When a hand truck brings a Euro pallet into a palletising cell, this stop sets how far it goes, so that the robot finds it where it was taught. The pallet's end must rest at y = 570 mm from the robot's axis, and the face of a steel cross beam lies behind it at y = 600; the beam is a hollow section with 4 mm walls, from 78 to 138 mm above the floor, and ends at x = 470. The pallet's inner edge is at x = 320, its corner block is 100 mm wide and 22 to 100 mm high, and a cross board lies on that block up to 122. An outrigger plate covers the beam from 138 mm upward. Allow for a 1 kN push at each arrival; 200 are needed a year.

There are 30 mm to fill between pallet and beam, with a face that wood can hit every day. A piece of S235 hollow section does this without machining: 30 x 60 mm with a 4 mm wall, sawn 150 mm long and welded to the beam.

Its 60 mm side faces the pallet and spans the same 78 to 138 mm as the beam. It therefore meets both the corner block and the cross board. Its top and bottom walls line up with those of the beam, so the push runs straight into them and doesn't dent the beam's face.

From x = 315 to 465 the stop covers the whole block with some length to spare, and ends 5 mm inside the beam's end. It is powder-coated together with the frame.

The model, in build123d:

```python
"""Pallet stop. Under the outrigger; the pallet's corner block and cross board meet its flat side.
Here z runs along the beam, x from the pallet toward the beam, and y up; the origin lies at x = 315, y = 585 in the cell, 108 above the floor."""

from build123d import *

BEAM = 60
BEAM_WALL = 4
PALLET_STOP = (30, 150)
DRILL_POINT = 0.3


def drill(*holes):
    """Cuts sets of holes in the piece being built."""
    for h in holes:
        r, clear = (h.tap if h.tap and h.through else h.d) / 2, 0.3
        wall = [(r, clear)]
        if h.sink:
            wall = [(h.sink / 2 + clear, clear), (r, r - h.sink / 2)]
        elif h.counter:
            wall = [(h.counter[0] / 2, clear), (h.counter[0] / 2, -h.counter[1]), (r, -h.counter[1])]
        elif h.tap and not h.through:
            wall = [(h.tap / 2, clear), (h.tap / 2, -h.tap_depth), (r, -h.tap_depth)]
        end = [(r, -h.depth), (0, -h.depth - (0 if h.through else DRILL_POINT * h.d))]
        cutter = Solid.revolve(Face(Wire.make_polygon([(x, 0, z) for x, z in [(0, clear), *wall, *end]])), 360, Axis.Z)
        add([cutter.moved(place) for place in h.places], mode=Mode.SUBTRACT)


def finished(builder, *holes):
    """The piece with its holes drilled; they stay listed with it for the shop."""
    drill(*holes)
    piece = builder.part
    piece.holes = holes
    return piece


def make_box_tube(width, height, wall, length, *holes):
    """A length of hollow section along z, from z = 0."""
    with BuildPart() as tube:
        with BuildSketch():
            RectangleRounded(width, height, 1.5 * wall)
            RectangleRounded(width - 2 * wall, height - 2 * wall, 0.5 * wall, mode=Mode.SUBTRACT)
        extrude(amount=length)
        return finished(tube, *holes)


result = make_box_tube(PALLET_STOP[0], BEAM, BEAM_WALL, PALLET_STOP[1])
```
